Between a plastic kneeling holder and the metal adapter under it we need something that keeps the adapter from digging into the plastic. The adapter's top is a 48 mm square plate with a 36 mm bore and four M6 threads on a 36 mm square about its centre. The holder's flat seat above is 78 mm across, on the same centre, and its four screws pass down into the adapter. The wearer puts 900 N on the joint and pushes 365 N forward at 215 mm above it. Dry indoor use, two a year.

The push tips the joint with 365 x 0.215 = 78 N m. The 900 N presses on the same face. On the adapter's own 48 mm plate the two together would press the plastic with 78,000 / 15,000 + 900 / 1,290 = 5.9 MPa at the edge. A disc of 77 mm, just inside the seat, brings it to 78,000 / 42,700 + 900 / 3,640 = 2.1 MPa, if it is stiff enough to share the load.

So it is a flat disc, 4 mm thick, in 7075-T6. It has a 36 mm bore like the adapter's and four 6.6 mm clearance holes on the 36 mm square, which leaves 4 mm of metal between hole and bore. Everything is a plain profile, so it is laser-cut from sheet and tumbled to take off the edges. Nothing needs machining.

CAD program (build123d, mm):

```python
"""Spreader. Widens the adapter's plate to the holder's whole seat"""

from build123d import *

PYRAMID_SQUARE = 36  # four-hole prosthetic adapter: M6 on a 36 mm square
SPREADER_D, SPREADER_T, SPREADER_BORE = 77, 4, 36
THREADS = {2.5: (0.45, 2.9, 4.5, 2), 3: (0.5, 3.4, 5.5, 2.5), 4: (0.7, 4.5, 7, 3), 5: (0.8, 5.5, 8.5, 4), 6: (1, 6.6, 10, 5), 8: (1.25, 9, 13, 6), 12: (1, 13, 18, 10)}


def corners(size, z, y=0):
    return [(i * size[0] / 2, y + j * size[1] / 2, z) for i, j in ((1, 1), (-1, 1), (-1, -1), (1, -1))]


CLEAR = {d: row[1] for d, row in THREADS.items()}

with BuildPart() as part:
    with BuildSketch():
        Circle(SPREADER_D / 2)
        Circle(SPREADER_BORE / 2, mode=Mode.SUBTRACT)
        with Locations(*corners((PYRAMID_SQUARE,) * 2, 0)):
            Circle(CLEAR[6] / 2, mode=Mode.SUBTRACT)
    extrude(amount=SPREADER_T)

result = part.part
```
